A tailless survey drone needs an upright surface on its right wing tip to keep it straight. Please design that fin as a piece the hire desk can replace.

The datum is the leading edge of the wing's end section, with its chord plane. That section is 192 mm long and about 11% thick, with a reflexed profile from the lines data. Two M3 threads face outboard in the chord plane, 50 and 105 mm aft of the datum. An elevon hinge wire ends at the same face, with its hook in a slot in the chord plane, 118 to 137 mm aft of the datum, and the fin must shut it in.

Upright area seen from the side: at least 0.018 m². Stay within 170 mm outboard and 175 mm above the chord plane. At 18 m/s expect about 6 N sideways, plus knocks on the ground. It stands in full sun. 150 a year for this hand.

At 150 a year a closed, double-curved shell does not pay for moulds, so I print it hollow in resin and paint it against the sun.

The root starts as the wing's own section, sweeps up on a 50 mm radius to 52°, then runs straight. Along its spine it measures 215 mm and tapers to an 88 mm chord. That gives about 0.021 m² seen from the side, some 153 mm high and 144 mm outboard.

The wall is 0.8 mm on the flanks, but only about 0.65 mm at the leading edge, and under 0.6 mm by the tip, because that edge is swept. Two 1.2 mm webs run up from the screws and brace the flanks, not that edge. The root is a closed 3 mm floor, which also covers the hinge wire. Each screw has a 3.4 mm hole and a 7 mm shaft for the driver inside a 10 mm column. Three 5 mm holes in the root drain uncured resin. A hard knock can still chip it; two screws change it.

The model, in CadQuery:

```python
"""Right fin.

x runs aft, and the brief's datum lies at x = 680, y = 0, z = 0. The fin is turned 45 degrees about x:
y runs from its root to its tip, and the wing's chord plane falls 45 degrees towards the outboard side.
"""

import math
import cadquery as cq

LEAD = [(0, 68), (80, 112), (120, 164), (160, 211), (240, 272), (300, 303), (350, 322), (480, 359), (620, 404), (760, 462), (880, 532), (1070, 680)]
TRAIL_X, TRAIL_FILLET, TRAIL_FILLET_Y, TRAIL_SWEEP = 732, 62, 125, 11
JOINT_Y = 350
TIP_Y = 1070  # with the fins a span of 2400, which puts the neutral point about 5% of the mean chord behind the centre of gravity
FULL_NOSE, FULL_TAIL, CAMBER, REFLEX = 0.155, 0.04, 0.12, 0.8  # a reflexed section, 11% thick
FIN_BEND_R, FIN_CANT, FIN_LEAN, FIN_WALL, FIN_ROOT = 50, 52, 45, 0.8, 3
FIN = [(0, 0, 0, 1), (15, 11, 4, 0.95), (30, 22, 8, 0.9), (45, 33, 12, 0.85), (75, 54, 21, 0.76), (105, 75, 30, 0.7), (135, 96, 39, 0.68),
       (165, 117, 47, 0.66), (195, 138, 53, 0.66), (215, 157, 53, 0.66)]  # along the spine, leading and trailing edge aft of the tip's, thinning
FIN_SCREWS_X, FIN_BOSS, FIN_WEB_SWEEPS, FIN_WEB, FIN_DRAINS_X = (730, 785), 10, (43, 37), (1.2, 150), (706, 760, 820)


def tan(degrees):
    return math.tan(math.radians(degrees))


def sin(degrees):
    return math.sin(math.radians(degrees))


def cos(degrees):
    return math.cos(math.radians(degrees))


def steps(first, last, count):
    return [first + (last - first) * k / count for k in range(count + 1)]


def crowded(first, last, count):
    """Steps that crowd towards both ends."""
    return [first + (last - first) * (1 - cos(a)) / 2 for a in steps(0, 180, count)]


def fair(rows, column=1):
    """A batten through one column of a table of offsets."""
    xs, vs = [r[0] for r in rows], [r[column] for r in rows]
    h, m = [b - a for a, b in zip(xs, xs[1:])], [0.0] * len(rows)
    for _ in range(40):
        for i in range(1, len(h)):
            m[i] = (6 * ((vs[i + 1] - vs[i]) / h[i] - (vs[i] - vs[i - 1]) / h[i - 1]) - h[i - 1] * m[i - 1] - h[i] * m[i + 1]) / (2 * (h[i - 1] + h[i]))

    def batten(x):
        i = min(max(sum(v <= x for v in xs) - 1, 0), len(h) - 1)
        b = (x - xs[i]) / h[i]
        a = 1 - b
        return a * vs[i] + b * vs[i + 1] + ((a**3 - a) * m[i] + (b**3 - b) * m[i + 1]) * h[i] ** 2 / 6

    return batten


def ramp(value, radius):
    """max(value, 0) with its corner rounded."""
    return radius * math.log1p(math.exp(value / radius)) if value < 30 * radius else value


lead = fair([(-y, x) for y, x in LEAD[:0:-1]] + LEAD)


def trail(y):
    return TRAIL_X + TRAIL_FILLET * math.exp(-((y / TRAIL_FILLET_Y) ** 2)) + ramp(abs(y) - JOINT_Y, 15) * tan(TRAIL_SWEEP)


def aerofoil(x, front, back):
    """The camber line's height and the square of half the thickness."""
    u = min(max((x - front) / (back - front), 0), 1)
    return CAMBER * (back - front) * u * (1 - u) * (REFLEX - u), (x - front) * (back - x) * (FULL_NOSE + (FULL_TAIL - FULL_NOSE) * u) ** 2


AFT = (1, 0, 0)
RIGHT = (0, 1, 0)
UP = (0, 0, 1)
DOWN = (0, 0, -1)


def fin_section(along, front, back, thinning, out):
    """The tip's section, thinned, on the fin's spine: an arc up from the wing, then a straight."""
    bend = min(math.degrees(along / FIN_BEND_R), FIN_CANT)
    straight = along - FIN_BEND_R * math.radians(bend)
    place = cq.Location((0, FIN_BEND_R * sin(bend) + straight * cos(bend), FIN_BEND_R * (1 - cos(bend)) + straight * sin(bend)), AFT, bend)
    front, back, edges = lead(TIP_Y) + front, trail(TIP_Y) + back, []
    for side in (1, -1):
        rows = [(x, *aerofoil(x, front, back)) for x in crowded(front, back, 16)]
        line = [cq.Vector(x, 0, thinning * (camber + side * math.sqrt(max(square, 0)))) for x, camber, square in rows]
        ways = [cq.Vector(UP) * side] + [(b - a).normalized() for a, b in zip(line, line[2:])] + [cq.Vector(DOWN) * side]
        points = [p + cq.Vector(-t.z, 0, t.x) * (side * out) for p, t in zip(line, ways)]
        edges.append(cq.Edge.makeSpline(points, parameters=list(range(17))))
    return cq.Wire.assembleEdges(edges).moved(place)


def make_right_fin():
    """The fin is built square to its root, then leant over."""
    inside = FIN[:-1] + [(FIN[-1][0] - 1, FIN[-1][1] - 1, *FIN[-1][2:])]
    root = cq.Plane(origin=(0, FIN_ROOT, 0), xDir=AFT, normal=RIGHT)
    screws, drains = ([(x, 0) for x in xs] for xs in (FIN_SCREWS_X, FIN_DRAINS_X))

    hollow = (
        cq.Workplane(obj=cq.Solid.makeLoft([fin_section(*row, 0) for row in inside]))
        .intersect(cq.Workplane(root).box(2000, 400, 400, centered=(True, True, False)))
        .cut(cq.Workplane(root).pushPoints(screws).circle(FIN_BOSS / 2).extrude(65))
    )
    for x, sweep in zip(FIN_SCREWS_X, FIN_WEB_SWEEPS):
        web = cq.Workplane("XY").box(FIN_WEB[0], 2 * FIN_WEB[1], 400)
        hollow = hollow.cut(web.rotate((0, 0, 0), (0, 0, 1), -sweep).translate((x, 0, 0)))

    fin = (
        cq.Workplane(obj=cq.Solid.makeLoft([fin_section(*row, FIN_WALL) for row in FIN]))
        .cut(hollow)
        .cut(cq.Workplane(root).pushPoints(screws).circle(3.4 / 2).extrude(FIN_ROOT + 1, both=True))
        .cut(cq.Workplane(root).pushPoints(screws).circle(7 / 2).extrude(65))  # for the driver
        .cut(cq.Workplane(root).pushPoints(drains).circle(5 / 2).extrude(FIN_ROOT + 1, both=True))  # the resin drains here
    )
    return fin.rotate((0, 0, 0), AFT, -FIN_LEAN)


result = make_right_fin()
```
